- Holds a cooling fan behind the side vent of a driverless truck's body, where it moves air past the motor drives.
- Fan: 80 × 80 × 25 mm, 90 g, with a 76 mm air opening and four M4 screws on a 71.5 mm square.
- Datum: the fan's axis, at its mounting face.
- The steel wall that carries the bracket stands 150 mm behind the axis, square to the mounting face.
- An 8 mm control plate is screwed flat to that wall later. Its upright edge is 2 mm inboard of the mounting face and runs past the bracket's whole height.
- The vent panel's inside is about 7.5 mm outboard of the mounting face. Nothing may touch it.
- The fan's screws go in from the inboard side, as there is no reach from outboard.
- Indoor air, some dust, vibration from driving.
- 500 a year.

With 7.5 mm between fan and vent there is no room for nuts or a folded flange, so the bracket is one flat plate with its own threads. I laser cut it from 5 mm S235 and tap four M4 holes. That gives seven turns of thread and leaves about 2.5 mm to the vent panel.

The plate is 90 mm high, 5 mm more than the fan above and below, and 195 mm long. It reaches straight back to the wall, where its square end is welded over the full 90 mm, with a 3 mm fillet on the outboard side only. On the inboard side the same fillet would run 1 mm into the control plate's place. A fillet on one side pulls the plate toward that side as it cools, and a lean of 0.7° would close the 2.5 mm to the vent panel at the free end. So the plate is clamped square for welding, then checked with a square and set back if it leans. A 90 g fan at 150 mm hardly loads that joint. The 76 mm hole matches the fan's opening, so the plate does not throttle it. The two free corners are rounded to 6 mm.

The part in FreeCAD (millimetres):

```python
"""Fan bracket."""

import FreeCAD as App
import Part
from FreeCAD import Vector

SIDES = (-1, 1)
WALL_Y = -112
FAN_Y = -262
FAN_T = 5
FAN_SCREWS = (71.5, 71.5)


def grid(size, centre=(0, 0)):
    """The corners of a rectangular hole pattern."""
    return sorted({(centre[0] + i * size[0] / 2, centre[1] + j * size[1] / 2) for i in SIDES for j in SIDES})


p = Part.makeBox(FAN_T, WALL_Y - FAN_Y + 45, 90, Vector(-FAN_T, -45, -45))
corners = [e for e in p.Edges if abs(e.CenterOfMass.y + 45) < 1e-4 and abs(abs(e.CenterOfMass.z) - 45) < 1e-4]
p = p.makeFillet(6, corners)

holes = [Part.makeCylinder(38, FAN_T + 2, Vector(-FAN_T - 1, 0, 0), Vector(1, 0, 0))]
for y, z in grid(FAN_SCREWS):
    holes.append(Part.makeCylinder(2, FAN_T + 2, Vector(-FAN_T - 1, y, z), Vector(1, 0, 0)))

result = p.cut(holes)
Part.show(result)
```
